- Keeps a toothed belt on the motor's pulley in a robot's wrist; one on each side of the pulley.
- Datum: the motor shaft's axis and its shoulder.
- Shaft end: 11 mm diameter, 14.5 mm long from the shoulder, with a 4 mm key whose top is 7.1 mm from the axis.
- Pulley: 11 mm wide, 40.2 mm outside diameter.
- Belt: 9 mm wide; its back runs at 21.8 mm radius.
- An end screw with a 16 mm washer must clamp the whole stack against the shoulder.
- About 5,900 rpm. The belt pulls at most 48 N and only brushes this part sideways.
- Dry, inside a cover.
- 60 a year.

Clamping settles the thickness. Two discs of 2 mm and the 11 mm pulley make 15 mm on a 14.5 mm shaft end, so the washer bears on the stack and not on the shaft.

The disc is 46 mm across. Its edge stands 1.2 mm above the belt's back, enough to catch a belt that wanders.

The pulley does the driving, so the disc needs no close fit: an 11.3 mm bore and a 4.4 mm slot that reaches 7.5 mm from the axis pass over shaft and key. The slot also keeps the disc from creeping round.

S235 sheet is laser cut complete. A sharp cut edge would saw at the belt, so the discs are tumbled, then zinc plated. Both sides are alike, and neither disc can be fitted the wrong way round.

CAD program (CadQuery, mm):

```python
"""Wrist pulley flange."""

import math
import cadquery as cq

KEYS = {8: (3, 1.4), 11: (4, 1.8), 19: (6, 2.8)}  # DIN 6885: width, depth in the hub
SHAFT_D = 11
BELT_PITCH = 5
BELT_LINE = 0.57
PULLEY_FLANGE = 2
WRIST_MOTOR_TEETH = 26


def tip_d(teeth):
    return round(teeth * BELT_PITCH / math.pi - 2 * BELT_LINE, 2)


teeth = WRIST_MOTOR_TEETH
bore = SHAFT_D

key_w, key_depth = KEYS[bore]
keyway = cq.Workplane("XY").box(
    bore / 2 + key_depth + 0.2, key_w + 0.4, PULLEY_FLANGE, centered=(False, True, False)
)
result = (
    cq.Workplane("XY")
    .circle(round(tip_d(teeth) / 2 + 3))
    .circle(bore / 2 + 0.15)
    .extrude(PULLEY_FLANGE)
    .cut(keyway)
)
```
